- A soft strip on the bevelled long edge of a robot's deck, where equipment and hands knock against the paint.
- The bevel lies at 45° and measures 21 mm from the deck's top edge to the side wall's corner; its top 3 mm is a groove where two sheets meet. The deck is 786 mm long, with two strips on each side.
- The surface is powder-coated steel and must not be drilled, as holes would let in rust.
- Sun, rain, −20 to 60 °C.
- 200 pieces a year.

EPDM stands sun, rain and frost, and stays soft at −20 °C. A 3 mm sheet cushions a knock and still bends with the surface. It is laser-cut, which needs no tool for 200 pieces.

The strip is 13 mm wide, so it ends 4.1 mm short of the deck's edge and of the wall's corner. Being 3 mm thick on a 45° bevel, it lies (4.1 − 3) × sin 45° = 0.8 mm below the deck's top, and as far inside the wall. A 17 mm strip would end 2.1 mm short and stand (3 − 2.1) × sin 45° = 0.6 mm proud of both, where it can be caught and peeled, and its upper edge would overhang the groove unglued. At 15 mm it would be flush and off the groove, but with only 0.1 mm to spare; 13 mm leaves 1.1 mm for cutting the rubber and placing it by hand. The strip is 155 mm long. The corners have a 2 mm radius, since a sharp corner is where a glued strip starts to lift. Glue alone holds it, as the deck may not be drilled.

The model, in CadQuery:

```python
"""Deck pad."""

import cadquery as cq

DECK_PAD_L = 155
DECK_PAD_W = 13  # ends 4.1 short of both edges of the bevel, so that the rubber stays below them and off the groove
DECK_PAD_T = 3

result = (
    cq.Workplane("XY")
    .rect(DECK_PAD_W, DECK_PAD_L)
    .extrude(DECK_PAD_T)
    .edges("|Z")
    .fillet(2)
)
```
